Six fixed piston rods in a three-jaw gripper need a common anchor that also brings them air at up to 8 bar. From the gripper's centre and its housing's underside, the rods point along 0, 120 and 240° in pairs, 15.5 mm to either side at z = 21.4, each with an 18 mm collar 3 mm thick and behind it an M10x1 stud 10 mm long, with an O-ring of 1 mm cord at its root, and each pushes with up to 528 N or pulls with 439 N. The part sits in a 100 mm round room under a flat roof at z = 41.5, where opening air arrives at 20.75 mm radius and closing air at 28.75 mm, with M5 threads at 72.2, 192.2 and 312.2° and 4 mm dowel holes at 47.8 and 287.8°, all at 42.5 mm radius; closed jaws come to 38.5 mm from the centre, with lips 44 mm wide and 3 mm thick from z = 1.5 that reach in to 22 mm and widen into the jaws with 10.5 mm radii, a cover sheet is screwed on below at z = 1.2 with M3 screws at 60, 180 and 300° on 22.5 mm radius, and a 25 mm passage stays open (200 yearly).

Air has to reach three opening rods and three closing rods from two inlets. Two ring galleries, 3.5 mm wide and 3 mm deep, in the top face do this without pipes. Three O-rings in grooves 1.15 mm deep separate them, each 1.5 mm cord squeezed by 23 per cent.

The block is milled from 7075, whose strength helps the six fine M10x1 threads. Three flats 38 mm from the centre leave 0.5 mm to the closed jaws. Each rod's collar has a bored seat 3 mm deep that centres and squares it, which the thread alone would not do.

Feeds of 3.2 mm drop from the galleries and meet the rod holes beyond the studs' ends. Pockets in the underside clear the jaws' lips by 0.8 mm. Three deep-sunk M5 screws and two dowels fix the block to the roof. The bore is 28 mm.

CAD program (CadQuery, mm):

```python
"""Hub. Holds the six rods and feeds them from two ring galleries; z as in the housing."""

import cadquery as cq
from math import cos, radians, sin, sqrt, tan

LEAD = 0.5  # chamfer of the block's top edge
BREAK = 0.3  # lead-in of collar seats and dowel holes
POINT = 140  # drill point angle
ARMS = (0, 120, 240)
HOLLOWS = (60, 180, 300)
CHANNEL_W, ROOF_Z = 69, 41.5
CENTRE_D = 28
AXIS_Z = 21.4
SIDE_GAP = 0.3
DOWEL_D = 4
DOWEL_IN = 6
DOWEL_UNDER = 1
DOWEL_PRESS = 0.02
COVER_T = 1.2
COVER_SCREW_R = 22.5
COVER_SINK = 1
COVER_TAP = (3, 0.5, 8, 10)  # d, pitch, depth, drilled
JAW_BACK = 38.5
JAW_W = CHANNEL_W - 2 * SIDE_GAP
JAW_Z0 = 1.5
APRON_FROM, APRON_W, APRON_T, APRON_R, APRON_ROOT = 22, 44, 3, 5.5, 10.5  # the lip at each jaw's inner end
BORE_Y = 15.5
STATIC_CORD, STATIC_W, STATIC_H = 1.5, 2, 1.15
SEAT_LEAD = 0.2
ROD_BORE = 4.2
COLLAR_D = 18
COLLAR_H = 3
STUD_D = 10
STUD_PITCH = 1
STUD_SEAT_D = 11.6
STUD_SEAT_H = 1.4
HUB_D, HUB_FLAT = 99.6, 38
HUB_H = ROOF_Z - COVER_T
ROD_TAP = (STUD_D, STUD_PITCH, 14.5, 18.5)
GALLERY_R = {"A": 20.75, "B": 28.75}
GALLERY_W, GALLERY_H, FEED_D = 3.5, 3, 3.2
GALLERY_RINGS = (32, 48, 64)
GALLERY_SEAL_R = [(bore + STATIC_CORD) / 2 for bore in GALLERY_RINGS]
ROD_Y = {"A": BORE_Y, "B": -BORE_Y}
FEED_Y = {"A": BORE_Y, "B": -19}  # both come down beyond the rod's thread
HUB_SCREW, HUB_DOWEL, HUB_GRIP = (41.5, 9), (41.5, -9), 27
APRON_GAP = 0.8
CARRIER_FRONT = 65
CARRIER_X = (CARRIER_FRONT + JAW_BACK) / 2
CLEAR = {3: 3.4, 4: 4.5, 5: 5.5, 6: 6.6}
WELL = {3: 6.5, 4: 8, 5: 9.5}


def turned(point, angle):
    """A point (x, y), turned about the gripper's centre."""
    c, s = cos(radians(angle)), sin(radians(angle))
    return (point[0] * c - point[1] * s, point[0] * s + point[1] * c)


def around(points, angles):
    return [turned(p, a) for a in angles for p in points]


HUB_SCREWS = around([HUB_SCREW], HOLLOWS)
HUB_DOWELS = around([HUB_DOWEL], HOLLOWS[::2])
COVER_SCREWS = around([(COVER_SCREW_R, 0)], HOLLOWS)
FEEDS = {k: (sqrt(GALLERY_R[k] ** 2 - y ** 2), y) for k, y in FEED_Y.items()}


def spun(profile):
    """The solid that a closed profile of (radius, z) sweeps about z."""
    return cq.Workplane("XZ").polyline(profile).close().revolve(360, (0, 0, 0), (0, 1, 0))


def point_length(d):
    return d / 2 / tan(radians(POINT / 2))


def tap_drill(d, pitch):
    return round(d - pitch, 1)


def drilled(d, depth):
    """A drilled hole from z = 0 downward, with its point."""
    return spun([(0, 0), (d / 2, 0), (d / 2, -depth), (0, -depth - point_length(d))])


def tapped(d, pitch, depth, core_depth):
    """A blind thread from z = 0 downward, and the core hole under it."""
    core = tap_drill(d, pitch)
    return spun([(0, 0), (d / 2, 0), (d / 2, -depth), (core / 2, -depth),
                 (core / 2, -core_depth), (0, -core_depth - point_length(core))])


def seat(d, depth, lead=BREAK):
    """A flat-bottomed seat from z = 0 downward, with a lead-in."""
    return spun([(0, 0), (d / 2 + lead, 0), (d / 2, -lead), (d / 2, -depth), (0, -depth)])


def dowel_hole(d=DOWEL_D - DOWEL_PRESS, depth=DOWEL_IN):
    """A blind reamed hole from z = 0 downward, and the drilled hole under it."""
    return seat(d, depth).union(drilled(round(d - 0.1, 1), depth + DOWEL_UNDER))


def from_above(points, z):
    return [cq.Location((x, y, z)) for x, y in points]


def from_below(points, z):
    return [cq.Location((x, y, z), (1, 0, 0), 180) for x, y in points]


def from_side(angle, out, across, z):
    """A place on an upright face that looks toward angle; its z points out of the metal."""
    return cq.Location((0, 0, 0), (0, 0, 1), angle) * cq.Location((out, across, z), (0, 1, 0), 90)


def cut(body, cutter, places):
    for place in places:
        body = body.cut(cq.Workplane(obj=cutter.val().moved(place)))
    return body


def apron_room(height):
    """The room for a jaw's apron, with a length of the jaw's sole."""
    x0, x1, x2 = APRON_FROM - APRON_GAP, JAW_BACK - APRON_GAP, CARRIER_X + APRON_GAP
    y0, y1 = APRON_W / 2 + APRON_GAP, JAW_W / 2 + APRON_GAP
    return (
        cq.Workplane("XY")
        .polyline([(x0, -y0), (x1, -y0), (x1, -y1), (x2, -y1),
                   (x2, y1), (x1, y1), (x1, y0), (x0, y0)])
        .close()
        .extrude(height)
        .edges(cq.selectors.BoxSelector((x1 - 1, -y0 - 1, -1), (x1 + 1, y0 + 1, height + 1)))
        .fillet(APRON_ROOT - APRON_GAP)
        .edges("|Z and <X")
        .fillet(APRON_R + APRON_GAP)
    )


bottom = cq.Workplane("XY", origin=(0, 0, COVER_T))
flats = bottom.polyline(around([(2 * HUB_FLAT, 0)], HOLLOWS)).close().extrude(HUB_H)
hub = (
    bottom.circle(HUB_D / 2)
    .extrude(HUB_H)
    .intersect(flats)
    .faces(">Z")
    .edges()
    .chamfer(LEAD)
    .cut(bottom.circle(CENTRE_D / 2).extrude(HUB_H))
)
hub = cut(hub, apron_room(JAW_Z0 + APRON_T + APRON_GAP),
          [cq.Location((0, 0, 0), (0, 0, 1), a) for a in ARMS])

# Galleries between three O-ring grooves
grooves = [(r, GALLERY_W, GALLERY_H) for r in GALLERY_R.values()]
grooves += [(r, STATIC_W, STATIC_H) for r in GALLERY_SEAL_R]
for r, width, depth in grooves:
    hub = hub.cut(
        cq.Workplane("XY", origin=(0, 0, ROOF_Z))
        .circle(r + width / 2)
        .circle(r - width / 2)
        .extrude(-depth)
    )

# Seats and threads of the rods, each drilled through to its gallery
for line, (x, y) in FEEDS.items():
    places = [from_side(a, HUB_FLAT, ROD_Y[line], AXIS_Z) for a in ARMS]
    hub = cut(hub, seat(COLLAR_D, COLLAR_H), places)
    hub = cut(hub, seat(STUD_SEAT_D, STUD_SEAT_H, SEAT_LEAD),
              [p * cq.Location((0, 0, -COLLAR_H)) for p in places])
    hub = cut(hub, tapped(*ROD_TAP), places)
    if line == "A":
        hub = cut(hub, drilled(ROD_BORE, HUB_FLAT - x + GALLERY_W / 2), places)
    hub = cut(hub, drilled(FEED_D, ROOF_Z - AXIS_Z), from_above(around([(x, y)], ARMS), ROOF_Z))

hub = hub.cut(bottom.pushPoints(HUB_SCREWS).circle(CLEAR[5] / 2).extrude(HUB_H))
hub = hub.cut(bottom.pushPoints(HUB_SCREWS).circle(WELL[5] / 2).extrude(HUB_H - HUB_GRIP))
hub = cut(hub, dowel_hole(), from_above(HUB_DOWELS, ROOF_Z))
hub = cut(hub, tapped(*COVER_TAP), from_below(COVER_SCREWS, COVER_T))
hub = cut(hub, seat(COVER_TAP[0], 2, lead=COVER_SINK), from_below(COVER_SCREWS, COVER_T))

result = hub
```
